- Carries two folding propeller blades on top of a drone motor.
- Datum: the motor's axis and its flat top. A 5.96 mm spigot stands 3 mm high there, with an M3 thread 7 mm to each side.
- Blade pivots: 20 mm from the axis, at right angles to the M3 threads. Each is a 5 mm shoulder screw with an M4 end up to 4.8 mm long.
- Blade roots: 9 mm radius. With shims and a friction ring, each stack is 10 mm high.
- A flat strap lies over both stacks and holds the screws' upper ends. The M3 screws pass through it.
- The blades must fold at least 90° either way, then stop.
- Speed 6,300 rpm; a blade weighs 32 g, with its centre 0.13 m from the axis.
- Wet; 300 yearly.

Each blade pulls with 0.032 x 0.13 x 660² = 1.8 kN. The strap takes about half, which leaves 0.9 kN for the yoke. Its plate is 22 mm wide and 5 mm thick. Beside the M4 hole that leaves (22 - 4) x 5 = 90 mm², or 10 MPa, so 6061-T6 is ample.

Plate and centre post are milled in one piece. The post rises to 15 mm, the plate plus the 10 mm stack, so the strap lands on metal and the friction rings get a fixed squeeze.

The post is 20 mm long, so its faces clear the blade roots by 1 mm. Its corners meet a folding blade's flank at 95°, and no separate stop is needed. A 6 mm bore centres the yoke on the spigot, and 3.4 mm holes pass the two M3 screws.

The part in FreeCAD (millimetres):

```python
"""Propeller yoke."""

import FreeCAD as App
import Part
from FreeCAD import Vector

M3_CLEAR = 3.4
PIN_LEAD_IN = 0.3
BLADE_PIVOT = 20
BLADE_ROOT_T = 8
SHIM_T = 0.3
DAMPER_GAP = 1.4
YOKE_W = 22
YOKE_T = 5
POST_L = 20
YOKE_SCREW_Y = 7
YOKE_PILOT = 6
POST_H = YOKE_T + 2 * SHIM_T + BLADE_ROOT_T + DAMPER_GAP
SIDES = (1, -1)
UP = Vector(0, 0, 1)


def both_sides(x, y):
    return [(x, y), (-x, y)]


YOKE_SCREWS = [(0, side * YOKE_SCREW_Y) for side in SIDES]
BLADE_PIVOTS = both_sides(BLADE_PIVOT, 0)


def bore(shape, start, way, d, length):
    """A round hole in the part being built, from a point along a direction."""
    return shape.cut(Part.makeCylinder(d / 2, length, start, way))


def lead_in(shape, mouth, way, d, size):
    return shape.cut(Part.makeCone(d / 2 + size, d / 2, size, mouth, way))


def yoke_plan():
    x, r = BLADE_PIVOT, YOKE_W / 2
    edges = [
        Part.LineSegment(Vector(-x, -r, 0), Vector(x, -r, 0)).toShape(),
        Part.Arc(Vector(x, -r, 0), Vector(x + r, 0, 0), Vector(x, r, 0)).toShape(),
        Part.LineSegment(Vector(x, r, 0), Vector(-x, r, 0)).toShape(),
        Part.Arc(Vector(-x, r, 0), Vector(-x - r, 0, 0), Vector(-x, -r, 0)).toShape(),
    ]
    return Part.Face(Part.Wire(edges))


part = yoke_plan().extrude(Vector(0, 0, YOKE_T))
post = Part.makeBox(POST_L, YOKE_W, POST_H, Vector(-POST_L / 2, -YOKE_W / 2, 0))
part = part.fuse(post).removeSplitter()
part = bore(part, Vector(0, 0, 0), UP, YOKE_PILOT, POST_H)
part = lead_in(part, Vector(0, 0, 0), UP, YOKE_PILOT, PIN_LEAD_IN)
for x, y in YOKE_SCREWS:
    part = bore(part, Vector(x, y, 0), UP, M3_CLEAR, POST_H)
for x, y in BLADE_PIVOTS:
    part = bore(part, Vector(x, y, 0), UP, 4, YOKE_T)

result = part
Part.show(result)
```
